- Job: hold a robot's supply lead to its frame, so that a tug doesn't reach the plug.
- The lead is two wires, each 2.7 mm over the insulation, lying side by side 5.5 mm wide.
- It lies on a flat 1.52 mm aluminium face. Datum: the point midway between two M3 nuts fixed in that sheet, 13 mm apart. The wires cross this point at right angles to the line of nuts.
- M3 × 10 screws are in stock for it.
- The face is free for 20 mm each way along the line of nuts, and 15 mm each way across it.
- Dry lab; the wires must not be cut or nicked.
- Two needed a year.

Grip comes from squeezing the insulation by a set amount. A groove 6 mm wide and 2.2 mm deep takes the 5.5 mm pair and presses the 2.7 mm wires by 0.5 mm before the block meets the sheet. Tightening the screws further then bears on the sheet and not on the wires.

The block is 22 × 10 × 5 mm. That leaves 2.8 mm of resin over the groove and 1.9 mm between the groove and each 3.2 mm screw hole. An M3 × 10 screw reaches 5 mm past the block, through the sheet and its nut.

It is printed in resin: the material insulates, and two a year justify no tool. The upright corners are rounded to 1.5 mm.

The wires must not be nicked, so the groove's edges at both end faces, over the wires and beside them, are rounded to 1 mm. Left square, they would cut in when a sideways tug draws the squeezed insulation over them. The rounding still leaves 8 mm of full grip, and 1.8 mm of resin over the groove at the end faces.

The part in CadQuery (millimetres):

```python
"""Tether clamp. Squeezes the two supply wires against the aluminium sheet."""

import cadquery as cq

WALL = 3
CLEAR = {2: 2.2, 2.5: 2.7, 3: 3.2}
CLAMP = (22, 10, 5)
CLAMP_SCREW = 6.5
CLAMP_GROOVE = (6, 2.2)
GROOVE_MOUTH = 1  # radius at the groove's ends, where a tug bends the wires
UP = (True, True, False)

groove = cq.Workplane("XY").box(CLAMP_GROOVE[0], CLAMP[1], CLAMP_GROOVE[1], centered=UP)
mouth = cq.selectors.BoxSelector(
    (-CLAMP_GROOVE[0] / 2 - GROOVE_MOUTH, -CLAMP[1], CLAMP_GROOVE[1] / 4),
    (CLAMP_GROOVE[0] / 2 + GROOVE_MOUTH, CLAMP[1], CLAMP_GROOVE[1] + GROOVE_MOUTH),
)

clamp = (
    cq.Workplane("XY")
    .box(*CLAMP, centered=UP)
    .edges("|Z")
    .fillet(WALL / 2)
    .cut(groove)
    .faces("<Y or >Y")
    .edges(mouth)
    .fillet(GROOVE_MOUTH)
    .faces(">Z")
    .workplane(origin=(0, 0, 0))
    .rarray(2 * CLAMP_SCREW, 1, 2, 1)
    .hole(CLEAR[3])
)

result = clamp
```
